The whole crawler hangs from this piece when it is lowered, and it carries camera and scanner. Origin: robot's centre, on top of the lower tier; x left, y rearward, z up.

Below is a ring of 5 mm bars, 94 × 136 mm outside, open at the rear from x -42 to 15. It has M3 threads at (±37.5, -58.5), (37.5, 58.5) and (-51.5, 63), and 3 mm pegs, 2.5 mm high, at (±43, -64).

Inside, a circuit board 82 mm wide and its fan reach z 20.6. Computer plugs enter at the rear, x -41 to 14, up to z 15.

On top lies the camera's 2 mm sheet, with M3 screws at (±9, -62.5) and (±37.5, -2). The scanner's flat plate lies on that sheet, and shares the screws at y -2. Its other two are at (±37.5, 48), where there is no sheet.

Loads: two sling legs at y -5, one each side, 20 N each; 40 N rearward at the camera, 104 mm ahead of centre and 16.5 mm below zero; 100 N down on the scanner. Ten a year.

The board and fan reach 20.6 mm, so a height of 26 mm keeps the sheet and plate on top 5.4 mm clear of them. The frame is a cage of 5 mm square bars with uprights 10 mm deep, printed upright in PETG.

A sling eye with a 4.5 mm hole hangs under each top side bar at y -5. The bar spans 116 mm between uprights. With fixed ends, 20 N gives 20 × 116 / 8 / 20.8 = 14 MPa; with free ends, 28 MPa. The layers lie along the bar, where PETG is strongest.

The 100 N on the scanner asks more of the same bars. Its head stands over y 0, so the lugs at y -2 take 100 × 48 / 50 = 96 N, or 48 N a side. That gives 48 × 116 / 8 / 20.8 = 33 MPa with fixed ends, and 67 MPa with free ends. Printed PETG yields at about 45 MPa along its layers, so the bars hold only because their ends are all but fixed: the uprights are 10 mm deep and just 16 mm tall between the bars. There is little to spare.

Lugs at y -2 are level with the frame's top. Those at y 48 stand 2 mm higher, so that the scanner's plate lies flat although the camera's sheet is under its front only. A 31 mm wide ledge behind the front bar takes the two foremost screws.

The lower rear bar is left out across the computer's plugs. One peg enters a round hole and the other a slot, so a small error in their spacing doesn't matter.

The part in build123d (millimetres):

```python
"""Upper frame."""

from build123d import *

SLIDE_FIT = 0.4
INSERT_D = {2: 3, 2.5: 3.5, 3: 4}  # heat-set inserts
FRAME_W = 94
BAR = 5
UPPER_H = 26
FRAME_L = 136
LUG_W = 9
UPRIGHT_L = 10
CORNER_SCREWS, EAR_SCREW = [(-37.5, -58.5), (37.5, -58.5), (37.5, 58.5)], (-51.5, 63)  # the fourth stands outside, clear of the network plug
TIER_SCREWS = CORNER_SCREWS + [EAR_SCREW]
PORT_GAP_X = 15
PORT_POST_W = 3
SLING_Y, SLING_EYE_D, SLING_HOLE = -5, 10, 4.5  # in line with the centre of mass
TIER_HOLE, TIER_PEGS, PEG_D, PEG_H, PEG_SLOT_L = 4, [(-43, -64), (43, -64)], 3, 2.5, 4.2
SHEET_T = 2
NECK_W = 31
LEDGE_END, TAB_SCREWS = -57, [(-9, -62.5), (9, -62.5)]
FORK_SCREWS, PAD_SCREWS = ([(x, y) for x in (-37.5, 37.5)] for y in (-2, 48))
ON_BASE = (Align.CENTER, Align.CENTER, Align.MIN)


def cage(height):
    """Two rings of square bars on four uprights."""
    with BuildPart(mode=Mode.PRIVATE) as bars:
        with Locations((0, 0, height / 2)):
            Box(FRAME_W, FRAME_L, height)
            Box(FRAME_W - 2 * BAR, FRAME_L - 2 * BAR, height, mode=Mode.SUBTRACT)
            Box(FRAME_W - 2 * BAR, FRAME_L, height - 2 * BAR, mode=Mode.SUBTRACT)
            Box(FRAME_W, FRAME_L - 2 * UPRIGHT_L, height - 2 * BAR, mode=Mode.SUBTRACT)
    return bars.part


def lugs(screws, hole):
    """A lug from the side bar to each screw."""
    with BuildSketch(mode=Mode.PRIVATE) as outline:
        for x, y in screws:
            with Locations(Location((x, y), 0 if x > 0 else 180)):
                Circle(LUG_W / 2)
                Rectangle(FRAME_W / 2 - BAR - abs(x), LUG_W, align=(Align.MIN, Align.CENTER))
                Circle(hole / 2, mode=Mode.SUBTRACT)
    return outline.sketch


def gussets(hole):
    """Three corner blocks and an ear, for the screws between the tiers."""
    with BuildSketch(mode=Mode.PRIVATE) as outline:
        with Locations(*CORNER_SCREWS):
            Rectangle(LUG_W, LUG_W)
        fillet(outline.vertices().sort_by_distance((0, 0, 0))[:len(CORNER_SCREWS)], 4)
        with Locations(EAR_SCREW):
            Circle(UPRIGHT_L / 2)
            Rectangle(-FRAME_W / 2 - EAR_SCREW[0], UPRIGHT_L, align=(Align.MIN, Align.CENTER))
        with Locations(*TIER_SCREWS):
            Circle(hole / 2, mode=Mode.SUBTRACT)
    return outline.sketch


PORT_GAP_W = PORT_GAP_X + FRAME_W / 2 - BAR
PORT_GAP_AT = (PORT_GAP_X - PORT_GAP_W / 2, (FRAME_L - BAR) / 2)

bars, corners = cage(UPPER_H), gussets(TIER_HOLE)
seats = [(lugs(FORK_SCREWS, INSERT_D[3]), BAR), (lugs(PAD_SCREWS, INSERT_D[3]), BAR + SHEET_T)]
with BuildPart() as frame:
    add(bars)
    # Opening for the computer's plugs
    with Locations(PORT_GAP_AT):
        Box(PORT_GAP_W, BAR, BAR, align=ON_BASE, mode=Mode.SUBTRACT)
    with Locations((PORT_GAP_X, PORT_GAP_AT[1])):
        Box(PORT_POST_W, BAR, UPPER_H, align=(Align.MIN, Align.CENTER, Align.MIN))
    # An eye under each top side bar, for the sling that lowers the robot level
    for side in (-1, 1):
        with BuildSketch(Plane.YZ.offset(side * FRAME_W / 2)):
            with Locations((SLING_Y, UPPER_H - BAR - SLING_HOLE / 2 - 1)):
                Circle(SLING_EYE_D / 2)
                Rectangle(SLING_EYE_D, SLING_EYE_D / 2, align=(Align.CENTER, Align.MIN))
                Circle(SLING_HOLE / 2, mode=Mode.SUBTRACT)
        extrude(amount=-side * BAR)
    # Corner blocks, a hole for one peg and a slot for the other
    extrude(corners, BAR)
    with BuildSketch():
        with Locations(TIER_PEGS[0]):
            Circle((PEG_D + SLIDE_FIT) / 2)
        with Locations(TIER_PEGS[1]):
            SlotOverall(PEG_SLOT_L, PEG_D + SLIDE_FIT)
    extrude(amount=PEG_H + 0.5, mode=Mode.SUBTRACT)
    # Lugs under the camera plate's fork, and higher pads under the scanner plate's rear
    for outline, height in seats:
        with BuildSketch(Plane.XY.offset(UPPER_H - BAR)):
            add(outline)
        extrude(amount=height)
    # Ledge under the camera plate's tab
    with BuildSketch(Plane.XY.offset(UPPER_H)):
        with Locations((0, LEDGE_END)):
            RectangleRounded(NECK_W, FRAME_L / 2 + LEDGE_END - 1, 2, align=(Align.CENTER, Align.MAX))
    extrude(amount=-BAR)
    with Locations((0, 0, UPPER_H)), Locations(*TAB_SCREWS):
        Hole(INSERT_D[3] / 2, BAR)

result = frame.part
```
